- Turns a 6 mm hex key into an 8 mm one. 200,000 a year.
- Datum: the open end that goes over the key.
- Key: 6.00 mm across flats at most, 6.9 over corners. It enters 9 mm and must then bottom.
- Stored, it sits on a stub of the same hexagon. A retaining ring of 0.6 mm wire, carried inside the adapter 1.5 mm from the datum, catches a notch there. The ring is 7.8 mm outside when stored and 8.1 when spread over the corners; it can be squeezed to 7.2 for fitting.
- Output: 8 mm hexagon to ISO 2936, never over 8.00 mm finished.
- Torque: 12 N m.
- Room when stored: 11 mm across, 35 mm long.
- Wet and salty; handled with cold fingers.

The piece is a socket at one end and a hexagon at the other, with no undercut along its axis except the ring's groove. That suits cold forging, with the groove turned before hardening. The steel is 42CrMo4, nickel plated.

The socket is 6.15 mm across flats, an easy fit on the key, and 9 mm deep so that the key bottoms. The 9.8 mm barrel leaves 1.35 mm of wall at the socket's corners and stays inside the 11 mm room. A solid floor of 3.3 mm separates the socket from the outer hexagon.

The hexagon is 8.2 mm long and 7.97 mm across flats, so plating brings it up to size and not over. Its end is chamfered.

The mouth is round, 7.2 mm across, to let the squeezed ring in. Behind it the groove is 8.3 mm across and 0.7 mm wide, so the ring can spread to 8.1 mm but cannot come out by itself.

The part in CadQuery (millimetres):

```python
"""Adapter."""

from math import cos, radians
import cadquery as cq

PLATING = 0.03
END_BREAK = 0.3
ADAPTER_AF = 8 - PLATING
ADAPTER_D = 9.8
ADAPTER_L = 20.5
ADAPTER_BREAK = 0.5
BARREL_L, SHOULDER_L, HEX_CORNERS = 12.3, 1.2, 9.09 - PLATING
BORE_AF, BORE_L = 6.15, 9  # takes the 6 mm key
MOUTH_D, GROOVE_AT, GROOVE_D, GROOVE_W = 7.2, 1.5, 8.3, 0.7  # the ring goes in through the round mouth


def corners(af):
    return af / cos(radians(30))


MOUTH_L = GROOVE_AT + GROOVE_W / 2


def adapter_profile():
    """From the mouth round the barrel and its rounded shoulder to the hexagon's chamfered end."""
    r, corner, end = ADAPTER_D / 2, HEX_CORNERS / 2, (ADAPTER_AF - ADAPTER_BREAK) / 2
    return (
        cq.Workplane("XZ")
        .moveTo(0, MOUTH_L)
        .lineTo(MOUTH_D / 2, MOUTH_L)
        .lineTo(MOUTH_D / 2, 0)
        .lineTo(r - END_BREAK, 0)
        .lineTo(r, END_BREAK)
        .lineTo(r, BARREL_L - SHOULDER_L)
        .tangentArcPoint((corner, BARREL_L), relative=False)
        .lineTo(corner, ADAPTER_L - corner + end)
        .lineTo(end, ADAPTER_L)
        .lineTo(0, ADAPTER_L)
        .close()
    )


adapter = adapter_profile().revolve(360, (0, 0, 0), (0, 1, 0))

# the flats end on level ledges
flats = (
    cq.Workplane("XY", origin=(0, 0, BARREL_L))
    .circle(ADAPTER_D)
    .polygon(6, corners(ADAPTER_AF))
    .extrude(ADAPTER_L)
)
bore = cq.Workplane("XY").polygon(6, corners(BORE_AF)).extrude(BORE_L)
groove = (
    cq.Workplane("XY", origin=(0, 0, GROOVE_AT - GROOVE_W / 2))
    .circle(GROOVE_D / 2)
    .extrude(GROOVE_W)
)

result = adapter.cut(flats).cut(bore).cut(groove)
```
